The last gear of a toy robot's drive is also half of its slip clutch. It sits loose on an upright 3 mm shaft and is driven by an acetal pinion of 10 teeth, module 0.5, whose axis is 11.5 mm away; the reduction is 3.6:1. An acetal disc fixed to the shaft above it has six radial ridges, 0.6 mm high with 45-degree flanks, from 3.4 to 5.8 mm off the axis. A coil spring 4.5 mm across pushes the gear up with 5.7 N. When a child holds the wheels, at about 45 mN m, the gear must sink 0.6 mm and slip, still in mesh. The pinion's teeth start 0.9 mm below the gear's underside. Yearly need: 100,000.

Pinion and clutch disc are both acetal, so I mould this gear in nylon: unlike plastics wear less on each other than a like pair.

A reduction of 3.6 gives 36 teeth. Their profile is moved inward by 0.4 of a module, which lets the pinion be moved out by as much at the same 11.5 mm; a 10-tooth pinion needs that to avoid undercut. The gear is 18.6 mm across and 2.5 mm thick. At slip a tooth takes 45/9 = 5 N.

Six grooves in the top match the ridges with 0.04 mm to spare, so the flanks carry the torque and force the gear down when it is too high. A seat 0.6 mm deep in the underside centres the spring. The grooves start outside this seat, so the two never thin the same spot. The bore of 3.12 mm lets the gear slide and turn on the shaft. After sinking 0.6 mm it is still 0.3 mm above the pinion's lower end.

The model, in build123d:

```python
"""Output gear."""

import math
from build123d import *

JOURNAL_D = 3
MODULE = 0.5
SHIFT = 0.4
BACKLASH = 0.1
OUTPUT_TEETH = 36
FACE_W = 2.5
CLUTCH_SPRING, CLUTCH_RAMPS = (0.5, 4.5, 4, 8.2), 6  # wire, diameter, coils, free length


def turned(profile, at=Plane.XY):
    """A profile of (r, z) turned about the plane's normal; a third number rounds that corner."""
    with BuildPart() as part:
        with BuildSketch(Plane.XZ) as sketch:
            with BuildLine():
                Polyline(*[p[:2] for p in profile], close=True)
            make_face()
            for r, z, *rounding in profile:
                if rounding:
                    fillet(sketch.vertices().sort_by_distance((r, z, 0))[0], rounding[0])
        revolve(axis=Axis.Z)
    return part.solid().transform_shape(at.reverse_transform)


def outline(points, radius=0, smooth=False):
    """A face in the XY plane: a polygon with rounded corners (one radius, or one for each), or a closed curve."""
    with BuildSketch() as sketch:
        with BuildLine():
            Spline(*points, periodic=True) if smooth else Polyline(*points, close=True)
        make_face()
        for point, r in zip(points, radius if isinstance(radius, tuple) else [radius] * len(points)):
            if r:
                fillet(sketch.vertices().sort_by_distance((*point, 0))[0], r)
    return sketch.face()


def gear_face(teeth, shift, module=MODULE):
    """Involute teeth of 20 degrees, the first on +x."""
    angle, pitch = math.radians(20), module * teeth / 2
    base, tip, root = pitch * math.cos(angle), pitch + module * (1 + shift - 0.1 * (shift > 0)), pitch - module * (1.25 - shift)
    involute = lambda r: math.sqrt(max(r / base, 1) ** 2 - 1) - math.acos(min(base / r, 1))
    half = lambda r: (module * (math.pi / 2 + 2 * shift * math.tan(angle)) - BACKLASH / 2) / (2 * pitch) + involute(pitch) - involute(r)
    radii = [max(base, root) + (tip - max(base, root)) * k for k in (0, 0.5, 1)]
    point = lambda r, a: (r * math.cos(a), r * math.sin(a))
    edges = []
    for k in range(teeth):
        a, step = 2 * math.pi * k / teeth, 2 * math.pi / teeth
        for way in (-1, 1):
            edges.append(Edge.make_three_point_arc(*[point(r, a + way * half(r)) for r in radii]))
            if root < base:
                edges.append(Edge.make_line(point(root, a + way * half(base)), point(base, a + way * half(base))))
        edges.append(Edge.make_line(point(tip, a - half(tip)), point(tip, a + half(tip))))
        edges.append(Edge.make_line(point(root, a + half(radii[0])), point(root, a + step - half(radii[0]))))
    return Face(Wire(edges))


def bore(d, z0, z1, at=Plane.XY):
    """A hole with a lead-in at each end."""
    r = d / 2
    return turned([(0, z0), (r + 0.25, z0), (r, z0 + 0.3), (r, z1 - 0.3), (r + 0.25, z1), (0, z1)], at)


def clutch_ramps(z, grow=0):
    """Ridges with flanks of 45 degrees that hang from z; they ride out of their grooves at about 45 mN m: twice what spins the wheels, and short of stalling the motor."""
    ridge = Solid.extrude(Plane.YZ.offset(3.4 - grow) * outline([(-0.8 - grow, z), (0.8 + grow, z), (0.2 + grow, z - 0.6 - grow), (-0.2 - grow, z - 0.6 - grow)]), (2.4 + 2 * grow, 0, 0))
    return [ridge.rotate(Axis.Z, 360 * k / CLUTCH_RAMPS) for k in range(CLUTCH_RAMPS)]


with BuildPart() as gear:
    extrude(gear_face(OUTPUT_TEETH, -SHIFT), FACE_W, dir=(0, 0, 1))
    add(turned([(0, 0), (CLUTCH_SPRING[1] / 2 + 0.3, 0), (CLUTCH_SPRING[1] / 2 + 0.2, 0.6), (0, 0.6)]), mode=Mode.SUBTRACT)  # seat of the spring
    add(clutch_ramps(FACE_W, 0.04), mode=Mode.SUBTRACT)
    add(bore(JOURNAL_D + 0.12, 0.6, FACE_W), mode=Mode.SUBTRACT)

result = gear.part
```
